This bracket sticks out from an upright bearing housing, 110 mm in diameter, at the wrist of a lifting arm. It holds a brake cylinder and an end stop above a turning disc.

Use the housing's axis as datum, with angles from the forearm's direction. The cylinder hangs below the bracket, centred 125 out at 95°, and is 77.5 square with M6 screws on a 56.5 square, aligned with the radius. Its spring pushes the bracket up with 1,100 N. The stop post, 40 wide along the radius and 20 thick, hangs below at 162 out and 135°. It takes 0.8 kN sideways, 72 below the bracket. Two M10 bolt ends come down to 10 mm above the cylinder's top face, 80 out at 60° and 120°.

We need 120 a year.

The bolt ends leave 10 mm over the cylinder, so the bracket is a flat plate 8 thick, which clears them by 2.

Its outline widens toward the housing and wraps it over about 117°, which gives some 110 mm of weld. At the housing's edge the plate is about 124 wide. The brake's spring bends it there by 1,100 x 70, or 58 MPa.

The stop is harder on it: 800 N x 72 mm twists the plate locally. If only a strip as wide as the post took it, that would be 58,000 / (40 x 8² / 6) = 135 MPa, on top of the brake's share. So I choose S355. The outer corner runs about 8 mm past the post, for its weld.

The plate is laser cut, its four 6.6 mm holes are drilled in a jig, and it is coated after welding.

CAD program (CadQuery, mm):

```python
"""Wrist bracket."""

import cadquery as cq

CLEAR = {3: 3.4, 4: 4.5, 5: 5.5, 6: 6.6, 8: 9, 10: 11, 12: 13.5, 16: 17.5}
BRAKE_CYL = (77.5, 45, 56.5, 6, 63, 16, 10)  # square of ISO 21287
SWIVEL_D = 110
BRAKE_R, WRIST_BRAKE_TURN, WRIST_BRACKET_T = 125, 95, 8
WRIST_BRACKET = ((-45, 12), (42, 22), (26, 170), (-116, 156), (-148, 120))  # outline

WRIST_BRAKE = cq.Workplane("XY", origin=(0, 0, WRIST_BRACKET_T)).transformed(
    rotate=(0, 0, WRIST_BRAKE_TURN)
).center(BRAKE_R, 0)

piece = (
    cq.Workplane("XY")
    .polyline(WRIST_BRACKET)
    .close()
    .extrude(WRIST_BRACKET_T)
    .edges("|Z")
    .filter(lambda e: e.Center().y > 100)
    .fillet(10)
    .cut(cq.Workplane("XY").circle(SWIVEL_D / 2).extrude(WRIST_BRACKET_T))
    .copyWorkplane(WRIST_BRAKE)
    .rect(BRAKE_CYL[2], BRAKE_CYL[2], forConstruction=True)
    .vertices()
    .hole(CLEAR[6])
)

result = piece
```
